Below the doors of a delivery robot, a removable front cover hides belts and circuit boards that the hotel's technician must reach. Datum: middle of the robot on the floor; doors toward -y.

- Continue the skin. At z = 262: 464 wide, front at y = -207, corners R58. At z = 186: 472 wide, y = -254, R105. Share of the way to the lower shape: 0.86 at z = 203, 0.56 at 216, 0.27 at 229, 0.07 at 241.
- Base shell below ends at z = 186; side panels begin at y = -179.7.
- Door opening: lower edge z = 292, rounded R23 into an upright edge at y = -169. The shut doors hang 1.5 mm above.
- Two M4 threaded supports, tops at x = ±136, y = -195, z = 288.
- Two ultrasonic heads, 20 mm across, at x = ±15.5, z = 240, facing forward.
- No fastener visible with the doors shut; removable with them open.
- 2,000 a year.

A double-curved visible cover at 2,000 a year justifies a mould, so this is ABS with 3 mm walls, painted to match its neighbours. It draws straight forward, and the parting lies on the hidden rear edges.

The skin turns inward at the top as a ledge under the doors. The two fixing screws go down through it: 4.5 mm holes, countersunk for M4 heads, which the shut doors cover. Pads under the ledge, 10 mm wide, rest on the supports at z = 288, so tightening doesn't bend the ledge. These holes run across the mould's draw; drilling them in a jig saves slides.

The sensors sit in short sleeves with a wall of about 1.8 mm and a slightly tapered 20 mm bore, which aims them forward on the sloping skin. The lower edge stops 1 mm above the base shell at the side edges and 1.7 mm at the front, since it rises forward as draft for the mould. Each side edge stops 0.6 mm from its side panel, so the cover comes off without disturbing either.

The model, in CadQuery:

```python
"""Apron. The service cover of the lower belts and of both boards behind it. With the lower doors open, its two screws are undone from above."""

import math
import cadquery as cq

WALL = 3
SEAM, END_GAP = 0.3, 1  # half the gap between two shells; room over and under the side panels, which grow with warmth
HALF, FACE_Y, CORNER = 232, -207, 58
SILL_Z = 292  # lower edge of the door opening
JAMB_Y, JAMB_R, PANEL_Y = -169, 23, -180  # door opening, and the seam between side panel and apron or brow
SONAR_X, SONAR_Z, SONAR_D = 15.5, 240, 20
BASE_HALF, BASE_END, BASE_R = 236, 254, 105
BASE_SEAM_Z = 186
SLOT_Z = 268
FLARE = ((176, 1), (186, 1), (194, 0.98), (203, 0.86), (216, 0.56), (229, 0.27), (241, 0.07), (252, 0.005), (262, 0))  # height, share of the way from cabinet to base
SILL_Y = -183
APRON_SCREW = (136, -195)
APRON_STANDOFF = 20
APRON_HEAD_Z = SILL_Z - 0.2


def tan(angle):
    return math.tan(math.radians(angle))


def cone(at, direction, length, d, draft):
    """A round pin, d across at its start; it widens by the draft."""
    return cq.Workplane(obj=cq.Solid.makeCone(d / 2, d / 2 + length * tan(draft), length, cq.Vector(*at), cq.Vector(*direction)))


def side_prism(points):
    """A profile in (y, z), drawn across the whole width."""
    return cq.Workplane("YZ").polyline(points).close().extrude(260, both=True)


def cabinet_plan(z, share=0, inset=0):
    half = HALF + share * (BASE_HALF - HALF) - inset
    front = FACE_Y - share * (BASE_END + FACE_Y) + inset
    back = 260 - inset
    r = CORNER + share * (BASE_R - CORNER) - inset
    k = r * (1 - math.sqrt(0.5))
    return (
        cq.Workplane("XY", origin=(0, 0, z))
        .moveTo(-half, front + r)
        .threePointArc((-half + k, front + k), (-half + r, front))
        .lineTo(half - r, front)
        .threePointArc((half - k, front + k), (half, front + r))
        .lineTo(half, back)
        .lineTo(-half, back)
        .close()
    )


def cabinet(inset=0):
    """Front and sides of the cabinet, which flare out to the base."""
    flare = cq.Solid.makeLoft([cabinet_plan(z - 0.4 * inset, share, inset).val() for z, share in FLARE])
    foot = FLARE[-1][0] - 0.4 * inset
    return cq.Workplane(obj=flare).union(cabinet_plan(foot, 0, inset).extrude(SILL_Z + 20 - foot))


def door_opening():
    """What the doors take out of the skin, seen from the side."""
    return (
        side_prism([(-270, SILL_Z - 1.4), (JAMB_Y, SILL_Z + 0.4), (JAMB_Y, SILL_Z + 60), (-270, SILL_Z + 60)])
        .edges(">Y")
        .edges("<Z")
        .fillet(JAMB_R)
    )


def fascia(z0, z1):
    """The strip of skin between the side panels, seen from the side."""
    return side_prism([(PANEL_Y - SEAM, z0), (PANEL_Y - SEAM, z1), (-270, z1 - 0.8), (-270, z0 + 0.8)])


def ledge_room():
    """The hollow of the apron: all within the skin but the ledge along the door opening."""
    ledge = [(-270, SILL_Z - WALL - 1.3), (SILL_Y - 3.5, SILL_Z - WALL + 0.2), (SILL_Y - 3.5, SILL_Z + 30), (-270, SILL_Z + 30)]
    return cabinet(WALL).cut(side_prism(ledge))


APRON_SCREWS, APRON_SEAT_Z, COUNTERSINK = [(side * APRON_SCREW[0], APRON_SCREW[1]) for side in (1, -1)], SLOT_Z + APRON_STANDOFF, 8.96  # for ISO 10642 M4


def apron_moulding():
    part = cabinet().intersect(fascia(BASE_SEAM_Z + END_GAP, SILL_Z + 10))
    part = part.cut(door_opening()).cut(ledge_room())

    # seats on the standoffs
    seat_height = SILL_Z - 2 - APRON_SEAT_Z
    for x, _ in APRON_SCREWS:
        seat = (
            cq.Workplane("ZX", origin=(x, FACE_Y + 1, APRON_SEAT_Z + seat_height / 2))
            .rect(seat_height + 0.2, 10.2)
            .extrude(SILL_Y - 3.5 - (FACE_Y + 1), taper=0.55)
        )
        part = part.union(seat)

    within = cabinet(1)
    for x in (-SONAR_X, SONAR_X):
        part = part.union(cone((x, FACE_Y + 12, SONAR_Z), (0, -1, 0), 24, SONAR_D + 3.6, 0.6).intersect(within))
    for x in (-SONAR_X, SONAR_X):
        part = part.cut(cone((x, FACE_Y + 14, SONAR_Z), (0, -1, 0), 34, SONAR_D + 0.1, 0.5))
    return part


part = apron_moulding().cut(
    cq.Workplane("XY", origin=(0, 0, APRON_SEAT_Z - 1))
    .pushPoints(APRON_SCREWS)
    .circle(4.5 / 2)
    .extrude(SILL_Z - APRON_SEAT_Z + 1)
)
for x, y in APRON_SCREWS:
    part = part.cut(cone((x, y, APRON_HEAD_Z + 1), (0, 0, -1), 4, COUNTERSINK + 2, -45))

result = part
```
